Job: hold the upper end of a drone's landing leg under its frame. A leg is a 25 mm aluminium tube that comes up square to a flat metal face.

With the tube's axis as origin, x across the aircraft and y along it, the face has M4 threads at (-10, 21), (-10, -21), (11, 19) and (11, -19). The first two are 12.5 mm deep; the other two go through a plate 11 mm thick, and no screw may stand out behind it, where the arm turns. The tube ends 4 mm below the face. It has a 4.5 mm cross hole along x, 30 mm below the face, and a bent leg must be exchangeable in the field. The tube's first bend begins about 45 mm down.

In a 3 g landing the foot pushes up with 515 N, 82 mm behind the axis, which makes 42 N m. Mud, fertiliser and sun. Each aircraft has four: 4,000 a year.

At 4,000 a year a moulded socket costs far less than a machined one, and glass-filled nylon is stiff enough for the landing moment. The socket is 44 mm deep overall, with a wall of about 3 to 4 mm. It encloses 40 mm of the tube and ends just short of the bend.

The 42 N m tips the mount along the aircraft. With the screws about 40 mm apart that way, two of them share 42 / 0.040 = 1,050 N, or 525 N each.

The flange is only 4 mm thick, but each screw has a boss 12 mm high, tied to the socket by a 6 mm rib. So an M4 x 20 clamps 12 mm of plastic and has 8 mm of thread, and the pull goes into the socket instead of bending the flange.

One M4 cross bolt holds the leg, so a bent one comes out of its mounts with a single bolt at each end. Its hole is drilled after moulding, which spares the tool a slide.

The model, in CadQuery:

```python
"""Leg mount."""

import math
import cadquery as cq

MOUNT_SCREWS = ((-10, 21), (-10, -21), (11, 19), (11, -19))
LEG_D = 25
MOUNT_D, MOUNT_L, MOUNT_T, MOUNT_BOSS, MOUNT_EAR, MOUNT_BOLT = 32, 44, 4, 12, 5.6, 30
CLEAR = {3: 3.4, 4: 4.5, 5: 5.5, 6: 6.6, 8: 8.5}


def tan(angle):
    return math.tan(math.radians(angle))


def rod(at, d, length, draft=0):
    """A round boss or bore from a point downward; draft narrows it on its way."""
    return cq.Workplane(
        obj=cq.Solid.makeCone(d / 2, d / 2 - length * tan(draft), length, cq.Vector(*at), cq.Vector(0, 0, -1))
    )


def rim(at, angle, r=MOUNT_EAR):
    """The point of a circle at an angle in radians."""
    return (at[0] + r * math.cos(angle), at[1] + r * math.sin(angle))


def plate_outline():
    """The taut outline round the ears and the tube, with one squared ear."""
    a, b, c, d = MOUNT_SCREWS
    tube = MOUNT_D / 2 + 0.6
    corner_l = (a[0] - MOUNT_EAR / 2, a[1] + MOUNT_EAR)
    corner_r = (a[0] + MOUNT_EAR / 2, a[1] + MOUNT_EAR)

    # directions in which the straight sides face
    shoulder = 2 * math.atan2(MOUNT_EAR, -MOUNT_EAR / 2) - math.pi / 2
    left = math.atan2(a[1], a[0]) + math.acos((tube - MOUNT_EAR) / math.hypot(*a))
    bottom = math.atan2(b[0] - d[0], d[1] - b[1])
    dx, dy = corner_r[0] - c[0], corner_r[1] - c[1]
    top = math.atan2(dy, dx) - math.acos(MOUNT_EAR / math.hypot(dx, dy))

    return (
        cq.Workplane("XY")
        .moveTo(*corner_l)
        .lineTo(*rim(a, shoulder))
        .tangentArcPoint(rim(a, left), relative=False)
        .lineTo(*rim((0, 0), left, tube))
        .tangentArcPoint(rim((0, 0), -left, tube), relative=False)
        .lineTo(*rim(b, -left))
        .tangentArcPoint(rim(b, bottom), relative=False)
        .lineTo(*rim(d, bottom))
        .tangentArcPoint(rim(d, 0), relative=False)
        .lineTo(*rim(c, 0))
        .tangentArcPoint(rim(c, top), relative=False)
        .lineTo(*corner_r)
        .close()
    )


mount = plate_outline().extrude(-MOUNT_T, taper=1)
mount = mount.union(rod((0, 0, 0), MOUNT_D + 0.8, MOUNT_L, draft=0.6))

for x, y in MOUNT_SCREWS:
    reach = math.hypot(x, y)
    rib = (
        cq.Workplane(cq.Plane(origin=(0, 0, 0), xDir=(x, y, 0), normal=(0, 0, -1)))
        .center(reach / 2, 0)
        .rect(reach, 6)
        .extrude(MOUNT_BOSS, taper=1)
    )
    mount = (
        mount.union(rod((x, y, 0), 10, MOUNT_BOSS, draft=1))
        .union(rib)
        .cut(rod((x, y, 0), CLEAR[4], MOUNT_BOSS, draft=-0.6))
    )

mount = mount.cut(rod((0, 0, -MOUNT_T), LEG_D + 0.3, MOUNT_L, draft=-0.55))

bolt = (
    cq.Workplane("YZ")
    .center(0, -MOUNT_BOLT)
    .circle(CLEAR[4] / 2)
    .extrude(MOUNT_D / 2 + 2, both=True)
)

result = mount.cut(bolt)
```
